Background: a robot's battery sits in a cradle between two upright stays and has to be held down through sills and stops, yet come out in minutes.

Requirements, from the centre of the battery's top:
- Stays at 71 mm to each side, 12.7 mm in diameter, M6 threads in their ends, level with the top of the squeezed foam.
- A foam pad, 110 mm across and 100 mm along the battery, is stuck under the part and pushes up with about 400 N; jolts add 130 N.
- Two carrying straps cross the battery from 59 mm outwards, fore and aft, and must stay free to grip.
- The part goes in and out through an opening 180 mm wide. A cover lies 9.7 mm above the stays' ends.
- 400 a year.

With 9.7 mm of height for plate and screw heads, a flat plate is the simplest answer: 3.04 mm mild steel plus a 3.3 mm button head leaves 3 mm under the cover.

It is a beam on two stays 142 mm apart. Under 530 N the moment is 265 x (71 - 27.5) = 11,500 N mm, and 11,500 / (100 x 3.04² / 6) = 75 MPa, a third of yield. Under the foam alone it bows about 0.4 mm, which the foam follows.

The plate is 100 mm long to back the whole pad, and ends 9 mm short of each strap. Its 162 mm width covers the stays and passes the 180 mm opening. Two 6.6 mm holes take the M6 screws, and the corners are rounded to 15 mm. It is laser-cut and zinc plated.

The model, in OpenSCAD:

```openscad
// Battery clamp. Its underside, at z = 0, lies on the stays' ends, 4.2 mm above the battery's top; x runs across the battery.

$fn = 96;

STEEL = 3.04;
CLEAR_M6 = 6.6;  // clearance hole, ISO 273 medium
OPENING_R = 15;
PAD_L = 100;
STAY_X = 71;
CLAMP_W = 162;
eps = 0.01;

module holes(points, d, t) {
    for (p = points)
        translate([p[0], p[1], -eps])
            cylinder(d = d, h = t + 2 * eps);
}

module slab(w, length, r, t) {
    linear_extrude(t)
        offset(r)
            square([w - 2 * r, length - 2 * r], center = true);
}

difference() {
    slab(CLAMP_W, PAD_L, OPENING_R, STEEL);
    holes([[-STAY_X, 0], [STAY_X, 0]], CLEAR_M6, STEEL);
}
```
